Design a removable cover that keeps a 12 mm test finger off a live terminal. It comes off for wiring with a blade and pliers, never by a pull alone.

The datum is the deck it stands on, and the centre of two contact legs; x is outboard.

- Legs, 8 mm wide, pass through it from above, 5.2 to 7.5 mm either side of the middle.
- The room runs from x = -10.1 to 7.5 and is 21.5 mm wide. Height is 16 mm, or 19.5 mm near x = 0.
- The clamp screw at x = -3 reaches 13.9 mm. The terminal runs from x = -7.7 to 4.8 and is 11 mm wide and 11 mm high. With the legs in, the springs behind them reach 8.8 mm either side of the middle.
- The inboard wall is 4.5 mm high and has two windows, 4.4 mm wide and 1.4 mm deep at y = ±5, with roofs at 2.5 mm.
- Keys at x = -6.2 on both side walls, 2 mm long, 1.9 mm out from the wall and 3 mm high, set which way round it goes.
- The cable sleeve, centred on the deck outboard, takes an 8.6 mm arch.

200,000 a year.

A latch needs a wall that bends, so this is PA6 V0, injection moulded with 1 mm walls and no slides.

Slits 14 mm long free the inboard wall as a tongue. Two barbs on it, ramped below and square on top, reach 0.7 mm under the window roofs with 0.2 mm of play in height. A straight pull bears on the square faces. A blade pushes the tongue in, and pliers lift the tab on the roof, which reaches 18.9 mm. The slits widen at the bottom into notches for the keys.

The roof's underside is at 14.5 mm, clear of the raised screw. Its two slots are 9.2 x 3 mm, funnelled for the legs and far too narrow for the finger. The outboard wall has the 8.6 mm arch. A rib inside that wall guides on the terminal's end and keeps the cover from tipping.

CAD program (build123d, mm):

```python
"""Shroud, drawn about its own middle, which lies at the brief's x = -1.3; Z = 0 is the deck.

TERMINAL_X, CLAMP_X, SHROUD_X and KEY_X count from the middle of the fuse holder it sits in.
"""

from math import radians, tan
from build123d import *

DRAFT = 0.6
PLAY = 0.2
TERMINAL_X = 29.4
CLAMP_X = 26.4
SHROUD_X = 28.1
LEAD_IN = 0.8  # flare of the key notches at the deck
ROOT_R = 0.5
SAWN_PLAY = 0.35
KEY_X = 23.2
KEY_L = 2
KEY_H = 3
BLOCK_L = 12.5
BLOCK_TAIL = 4.7
SHROUD_L, SHROUD_W, SHROUD_H, SHROUD_T, SHROUD_R, SHROUD_LEAD_IN = 17.3, 21.1, 15.5, 1, 1.7, 0.4
ARCH_D = 8.6  # takes the groove of a cable sleeve
SLOT_Y, SLOT_L, SLOT_W = 6.3, 9.2, 3
TONGUE_L = 14
SLIT_W = 1.4
BARB_Y, BARB_W, BARB_OUT, BARB_Z, BARB_LAND = 5, 3.4, 0.85, 2.3, 0.3
GUIDE_Z, TAB_X, TAB_L, TAB_H = 6.2, 2.3, 7, 3.4


def lean(height, angle=DRAFT):
    return height * tan(radians(angle))


def level(z):
    return Plane.XY.offset(z)


tongue_x = SHROUD_T - SHROUD_L / 2
key_end = KEY_X + KEY_L / 2 + 2 * PLAY - SHROUD_X
block_end = CLAMP_X - BLOCK_TAIL + BLOCK_L + SAWN_PLAY - SHROUD_X
wall_x, roof_z = SHROUD_L / 2 - SHROUD_T, SHROUD_H - SHROUD_T
with BuildPart() as shroud:
    with BuildSketch():
        RectangleRounded(SHROUD_L, SHROUD_W, SHROUD_R)
    extrude(amount=SHROUD_H, taper=DRAFT)
    fillet(shroud.edges().group_by(Axis.Z)[-1], SHROUD_T)
    chamfer(shroud.edges().group_by(Axis.Z)[0], SHROUD_LEAD_IN)
    with BuildSketch():
        RectangleRounded(SHROUD_L - 2 * SHROUD_T, SHROUD_W - 2 * SHROUD_T, SHROUD_R - SHROUD_T)
    extrude(amount=roof_z, taper=DRAFT, mode=Mode.SUBTRACT)
    fillet(shroud.edges(Select.LAST).group_by(Axis.Z)[-1], ROOT_R)

    # Funnelled slots that pass the fork's legs but no finger
    with BuildSketch(level(SHROUD_H)), Locations((TERMINAL_X - SHROUD_X, 0)), GridLocations(0, 2 * SLOT_Y, 1, 2):
        RectangleRounded(SLOT_L, SLOT_W, ROOT_R)
    extrude(amount=-2 * SHROUD_T, mode=Mode.SUBTRACT)
    chamfer(shroud.edges(Select.LAST).group_by(Axis.Z)[-1], SHROUD_LEAD_IN)

    # Tab by which pliers lift the shroud out while a blade presses its tongue in
    with BuildSketch(level(SHROUD_H)), Locations((TAB_X, 0)):
        SlotOverall(TAB_L, SHROUD_T)
    extrude(amount=TAB_H, taper=DRAFT)
    fillet(shroud.edges(Select.LAST).group_by(Axis.Z)[0], ROOT_R)

    # Arch for the sleeve, under a rib that guides on the block's end and keeps the shroud from tipping
    with BuildSketch(Plane.YZ):
        Circle(ARCH_D / 2)
    extrude(amount=SHROUD_L, mode=Mode.SUBTRACT)
    with BuildSketch(level(roof_z)), Locations((wall_x, 0)):
        Rectangle(wall_x - block_end, SHROUD_T, align=(Align.MAX, Align.CENTER))
    extrude(amount=GUIDE_Z - roof_z, taper=DRAFT)
    chamfer(shroud.edges(Select.LAST).group_by(Axis.Z)[0].sort_by(Axis.X)[0], SHROUD_T)

    # Slits free the inner wall as a tongue, and open into notches for the base's keys
    with BuildSketch(Plane.XZ) as slit:
        Polygon((tongue_x, 0), (key_end + LEAD_IN, 0), (key_end, KEY_H + PLAY), (tongue_x + SLIT_W, KEY_H + PLAY),
                (tongue_x + SLIT_W - lean(TONGUE_L), TONGUE_L), (tongue_x + lean(TONGUE_L), TONGUE_L), align=None)
        fillet(slit.vertices().filter_by_position(Axis.Y, KEY_H, SHROUD_H), ROOT_R)
    extrude(amount=SHROUD_W, both=True, mode=Mode.SUBTRACT)

    # Two barbs, ramped to go in and square to stay
    with BuildSketch(Plane.XZ.offset(BARB_Y), Plane.XZ.offset(-BARB_Y)), Locations((-SHROUD_L / 2, 0)):
        Polygon((SHROUD_LEAD_IN, 0), (SHROUD_LEAD_IN, BARB_Z), (-BARB_OUT, BARB_Z), (-BARB_OUT, BARB_Z - BARB_LAND), align=None)
    extrude(amount=BARB_W / 2, both=True)

result = shroud.part
```
